- The cap hides the head of a steel wall screw inside an all-insulated electrical box. A fitter presses it in by thumb and must be able to lift it out again.
- It sits in a round well of 27 mm bore, 4 mm deep, whose mouth flares to 27.4 mm.
- The well's wall has three windows, 120° apart and 5 mm wide. They reach 1.7 mm up from the well's floor and 14 mm out from its axis.
- The screw's head stands on the floor in the middle, 8 mm wide and 3.5 mm high.
- Indoors, among 230 V wires, so it must not feed a flame.
- Three in each box, 50,000 boxes a year: 150,000 caps.

The cap has to hold by itself and still come out, so it snaps in and its barbs slope both ways. It is moulded in flame-retardant polypropylene, which bends without cracking at the snap.

- The body is 26.9 mm across, 0.1 less than the well. Three barbs, each 4 mm wide, stand 0.3 mm past the bore and spring into the windows.
- Below its crest each barb is a ramp for pressing in. Above it, a second ramp lets the barb slide out under a pull; a square edge would lock.
- Body and barbs are both widest 1.2 mm up. The mould parts there and needs no slides.
- The skirt is 1 mm thick, so that it gives as the barbs pass.
- The roof's underside is 4 mm up, which clears the screw's head by 0.5 mm.
- The top stands 1 mm above the well, and the flared mouth leaves 0.3 mm round it. That alone is not enough to lift the cap by: the 1 mm rounding takes up the whole step and the side below is smooth, so neither a nail nor a blade finds an edge to get under. So the roof has a fin to pull on, 12 mm long, 5 mm high and 1.2 mm thick at its root. It stands 8 mm off the middle, beside a barb: the thumb keeps almost 20 mm of flat roof to press on, and a pull frees that barb first. The fin narrows upward by 1° a side and leaves the mould without a slide.

The model, in CadQuery:

```python
"""Cap. Its barbs slope both ways: a thumb presses it in, and a pull draws it out."""

import cadquery as cq

WELL_BORE = 27
CAP_D, CAP_H, CAP_WALL = WELL_BORE - 0.1, 5, 1
CAP_BARBS, CAP_BARB, CAP_BARB_W, CAP_CREST, CAP_BARB_H = (90, 210, 330), 0.3, 4, 1.2, 1.7  # degrees and sizes
CAP_FIN_L, CAP_FIN_T, CAP_FIN_H, CAP_FIN_Y, CAP_FIN_DRAFT = 12, 1.2, 5, 8, 1  # sizes, place towards the first barb, and degrees

r, tip = CAP_D / 2, WELL_BORE / 2 + CAP_BARB

cap = (
    cq.Workplane("XZ")
    .polyline([
        (r - CAP_WALL, 0),
        (r - 0.15, 0),
        (r, CAP_CREST),
        (r - 0.1, CAP_H),
        (0, CAP_H),
        (0, CAP_H - CAP_WALL),
        (r - CAP_WALL - 0.1, CAP_H - CAP_WALL),
    ])
    .close()
    .revolve(360, (0, 0, 0), (0, 1, 0))
    .edges(cq.selectors.RadiusNthSelector(0)).fillet(0.4)
    .edges(">Z").fillet(1)
)

barb = (
    cq.Workplane("XZ")
    .polyline([(r - 0.6, 0), (r - 0.35, 0), (tip, CAP_CREST), (r, CAP_BARB_H), (r - 0.6, CAP_BARB_H)])
    .close()
    .extrude(CAP_BARB_W / 2, both=True)
)
for angle in CAP_BARBS:
    cap = cap.union(barb.rotate((0, 0, 0), (0, 0, 1), angle))

# fin to pull on, off the middle to leave room for the thumb
fin = (
    cq.Workplane("XY", origin=(0, CAP_FIN_Y, CAP_H))
    .rect(CAP_FIN_L, CAP_FIN_T)
    .extrude(CAP_FIN_H, taper=CAP_FIN_DRAFT)
)
cap = cap.union(fin)

result = cap
```
